Please design the vented cover for the service opening in the rear wall of a benchtop lab instrument. The motor driver's plugs and a speed sensor are reached through this opening, and most of the 20 W lost inside leaves by it.

Datum is the centre of the opening, on the outer face of the 2 mm steel wall. The opening is 70 wide and 98 high, with 6 mm corners. Four M4 threads sit in the wall at ±30 across and ±56 up.

Provide at least 1,300 mm² of open area, and let no rod of 4 mm or more through. The cover is an outside part of a mains machine, so any metal in it needs a sound earth path to the wall. It stands in a fume hood with some solvent vapour. We need 120 a year.

A flat plate does all of this, so it is laser-cut from 1.5 mm DC01 and powder-coated, with no folds.

At 80 × 128 mm it laps the opening by 5 mm at the sides and 15 mm above and below, where the screws need room. The four holes are 4.5 mm for M4. The powder is masked at the screws, so that serrated washers bite bare steel and earth the plate.

The vents are 16 slots, 32 × 3 mm, in two rows of eight at 8 mm pitch. Each opens 94 mm², together about 1,500. Their 3 mm width stops the 4 mm rod, and 5 mm of metal stays between neighbours. The group sits 8 mm above the centre, since warm air collects at the top; its upper ends still lie 5 mm inside the opening.

The part in CadQuery (millimetres):

```python
"""Hatch. Lets the warm air out; the driver's plugs and the speed sensor are reached through it"""

import cadquery as cq

BOTH = (-1, 1)
CLEAR = {3: 3.4, 4: 4.5, 5: 5.5}
SHEET = 1.5
VENT_L, VENT_W, VENT_PITCH = 32, 3, 8
HATCH_VENTS = (8, 2)
HATCH_VENT_RISE = 8
HATCH_SIZE = (80, 128)
HATCH_SCREWS = (60, 112)
HATCH_HOLES = [(i * HATCH_SCREWS[0] / 2, j * HATCH_SCREWS[1] / 2) for i in BOTH for j in BOTH]


hatch = (
    cq.Workplane("XY")
    .box(*HATCH_SIZE, SHEET, centered=(True, True, False))
    .edges("|Z")
    .fillet(4)
    .faces(">Z")
    .workplane(origin=(0, HATCH_VENT_RISE, 0))
    .rarray(VENT_PITCH, VENT_L + VENT_PITCH, *HATCH_VENTS)
    .slot2D(VENT_L, VENT_W, 90)
    .cutThruAll()
    .faces(">Z")
    .workplane(origin=(0, 0, 0))
    .pushPoints(HATCH_HOLES)
    .hole(CLEAR[4])
)

result = hatch
```
